- One leg of a triangular frame that carries a driven rear axle. The frame pivots on a single ball joint ahead of the axle.
- Datum: the ball's centre; x outward, y rearward, z up.
- In front, the leg joins a level plate 10 mm thick with its top at z = 5. The plate widens rearward to ±122 mm and ends at y = 125.
- Behind, it joins the underside, at z = 45, of a 12 mm plate that begins at y = 182 and carries the axle at x = 200, y = 320.
- The axle's gearbox fills x = ±55 from y = 240 rearward.
- A kerb puts 6 kN lengthwise and 5.8 kN sideways into the ball.
- Twenty a year.

The two plates leave exactly 40 mm of height between them, so a 40 x 40 box tube lies on one and under the other, with no packing or notching.

I run it from x = 35, y = 48 to x = 205, y = 305. That is 308 mm long and splayed by 33°, which takes it well clear of the gearbox and ends nearly under the axle. It laps the front plate by about 90 mm and the rear one by about 145, for long welds along its sides.

Load is modest. With both legs sharing as a triangle, the worse one takes 5.8 / (2 x 0.55) + 6 / (2 x 0.83) = 8.9 kN. On about 550 mm² that is 16 MPa, and the ball's 25 mm offset below the tube's centre line adds bending. The 4 mm wall is there for the welds to plates of 10 and 12 mm, which a thin wall would not stand well.

S355 matches the plates. Both ends are sawn square.

The part in CadQuery (millimetres):

```python
"""Swing tube, drawn along z from the middle of its front end, with y up. SWING_ENDS counts y from the vehicle's front axle, 1080 ahead of the ball."""

import math

import cadquery as cq

TUBE = 40
HEAVY_WALL = 4
SWING_ENDS = ((35, 1128), (205, 1385))


def box_tube(width, height, wall, end, start=0):
    """A length of box section along z."""
    outer = (
        cq.Workplane("XY", origin=(0, 0, start))
        .rect(width, height)
        .extrude(end - start)
        .edges("|Z")
        .fillet(1.5 * wall)
    )
    bore = (
        cq.Workplane("XY", origin=(0, 0, start))
        .rect(width - 2 * wall, height - 2 * wall)
        .extrude(end - start)
        .edges("|Z")
        .fillet(wall / 2)
    )
    return outer.cut(bore)


result = box_tube(TUBE, TUBE, HEAVY_WALL, math.dist(*SWING_ENDS))
```
